The flange drive of a robot's wrist is built at the bench and then bolted into the wrist from below as one unit. Your part joins the two.

Zero is the wrist's flat underside; measure down from it, and sideways from the flange axis. The wrist has four M4 threads, 8 deep, at 30 by 22.5 mm. The drive's toothed ring, 50 mm in diameter, reaches 3 mm below zero and has to be centred. Beneath it follows the nose that carries the flange's bearing: a 50 mm spigot, 8 mm long, then a flange of 66 mm with four M3 threads on a 60 mm circle, at 45 degrees. The nose is fixed at the bench, and the four M4 must be reached from below with it in place.

The unit swings in a fork that is 70 mm wide. The worst load is 170 N sideways, 132 mm below zero. Quantity: 300 a year.

Ring and spigot are both 50 mm, so one straight bore through the plate centres them on each other. Their lengths, 3 + 8 mm, set the thickness of 11 mm.

The two sets of screws work from opposite sides. The M3 go in from above at the bench, with their heads sunk 4 mm, so the top stays flat against the wrist. The M4 go in from below, in counterbores 5 mm deep, with 6 mm of plate under their heads. Those counterbores begin 33.7 mm from the axis and the nose's flange ends at 33, so a key gets in beside it.

The outline is 80 x 66 mm with 7 mm corners, which leaves 2 mm to the fork on either side. The load gives 170 x 0.132 = 22 N m. Across 45 mm that is about 250 N on each of two screws, very little for an M4.

I mill it from 6061 plate in two set-ups, then tumble and paint it. The bore, the counterbores and the faces that meet the wrist and the nose are masked, for paint in the bore would keep ring and spigot out.

The model, in OpenSCAD:

```openscad
// Wrist plate. z = 0 is its lower face and z looks up; the wrist's underside, the brief's zero, is at z = 11.

$fn = 96;
eps = 0.01;

// ISO 273, medium
CLEAR_M3 = 3.4;
CLEAR_M4 = 4.5;

function ring(pcd, count, start = 0) =
    [for (k = [0 : count - 1]) let (a = start + 360 * k / count) pcd / 2 * [cos(a), sin(a)]];

function corners(u, v) = [[u, v], [-u, v], [-u, -v], [u, -v]];

GEAR_OD = 50;
PLATE_L = 80;
PLATE_W = 66;
PLATE_T = 11;
PLATE_R = 7;
PLATE_SCREWS = corners(30, 22.5);
NOSE_SCREWS = ring(60, 4, 45);

// A drilled hole below z = 0, the seat of a counterbore that is cleared "sunk" high.
module clear_hole(d, depth, head, sunk) {
    translate([0, 0, -depth])
        cylinder(d = d, h = depth + eps);
    cylinder(d = head, h = sunk + eps);
}

// A bored seat from its mouth at z = 0 up to its floor, with a lead-in chamfer.
module bore(d, depth, lead = 0.5) {
    r = d / 2;
    rotate_extrude($fn = 192)
        polygon([
            [0, -eps],
            [r + lead + eps, -eps],
            [r, lead],
            [r, depth],
            [0, depth]
        ]);
}

module rounded_rectangle(l, w, r) {
    offset(r = r)
        square([l - 2 * r, w - 2 * r], center = true);
}

difference() {
    linear_extrude(height = PLATE_T)
        rounded_rectangle(PLATE_L, PLATE_W, PLATE_R);

    bore(GEAR_OD, PLATE_T + 1);

    // Plate screws, with their heads in the lower face
    for (spot = PLATE_SCREWS)
        translate([spot[0], spot[1], 5])
            rotate([180, 0, 0])
                clear_hole(CLEAR_M4, 7, 7.5, 5);

    // Nose screws, with their heads in the upper face
    for (spot = NOSE_SCREWS)
        translate([spot[0], spot[1], PLATE_T - 4])
            clear_hole(CLEAR_M3, 8, 6, 4);
}
```
